The arm of a palletizing robot is a steel box tube, 200 mm wide, 100 mm high and 6 mm thick, that stands out level from an upright carriage plate. It droops too much under load. A stiffener under its root shall at least double the bending stiffness there.

Measured from the carriage plate's face and the arm's underside:
- Root moment: 4.4 kN m with the load speeding upward.
- The arm's underside is flat over 176 mm of its width.
- A stop block hangs under the arm from 588 mm outward.
- The lift motor's top is 95 mm below the arm; leave 30 mm for air and hands.
- Stiffness should not end abruptly along the arm.
- The arm and carriage plate are S235. 60 a year.

To stiffen the arm, steel must lie far from its middle, but only 65 mm of height is free. A box tube of 150 × 50 × 5 mm leaves 45 mm over the motor.

The arm alone has a second moment of area of 5.8 × 10⁶ mm⁴. With the keel joined along it, the pair has 13.2 × 10⁶ mm⁴, more than double. The root stress at 4.4 kN m is about 25 MPa, so S235 is enough, and it welds to the arm without trouble.

The 150 mm width leaves 13 mm of flat beside it on each side for the weld.

One end is sawn square for the carriage plate. The other is cut at 50° from square, so the keel is 576 mm long at the top and 516 mm at the bottom. It fades out instead of ending in a step, and stays 12 mm from the stop block.

The model, in FreeCAD:

```python
"""Keel. It runs outward along x from the carriage plate's face at x = 0; z points up from its mid-height, and the arm's underside lies at z = 25."""

import math

import FreeCAD as App
import Part
from FreeCAD import Vector

KEEL_W, KEEL_H, KEEL_T, KEEL_L, KEEL_MITRE = 150, 50, 5, 546, 50


def rounded_bar(w, h, r, x0, x1):
    bar = Part.makeBox(x1 - x0, w, h, Vector(x0, -w / 2, -h / 2))
    return bar.makeFillet(r, [e for e in bar.Edges if e.BoundBox.XLength > (x1 - x0) / 2])


def box_tube(w, h, wall, x0, x1):
    outer = rounded_bar(w, h, 2 * wall, x0, x1)
    inner = rounded_bar(w - 2 * wall, h - 2 * wall, wall, x0, x1)
    return outer.cut(inner)


keel = box_tube(KEEL_W, KEEL_H, KEEL_T, 0, KEEL_L + KEEL_H)

# everything beyond the mitred end
run = KEEL_H * math.tan(math.radians(KEEL_MITRE))
far = KEEL_L + 2 * KEEL_H
keel_end = Part.Face(Part.makePolygon([
    Vector(KEEL_L - run, -KEEL_W, -KEEL_H),
    Vector(far, -KEEL_W, -KEEL_H),
    Vector(far, -KEEL_W, KEEL_H),
    Vector(KEEL_L + run, -KEEL_W, KEEL_H),
    Vector(KEEL_L - run, -KEEL_W, -KEEL_H),
])).extrude(Vector(0, 2 * KEEL_W, 0))
keel = keel.cut(keel_end)

result = keel
Part.show(result)
```
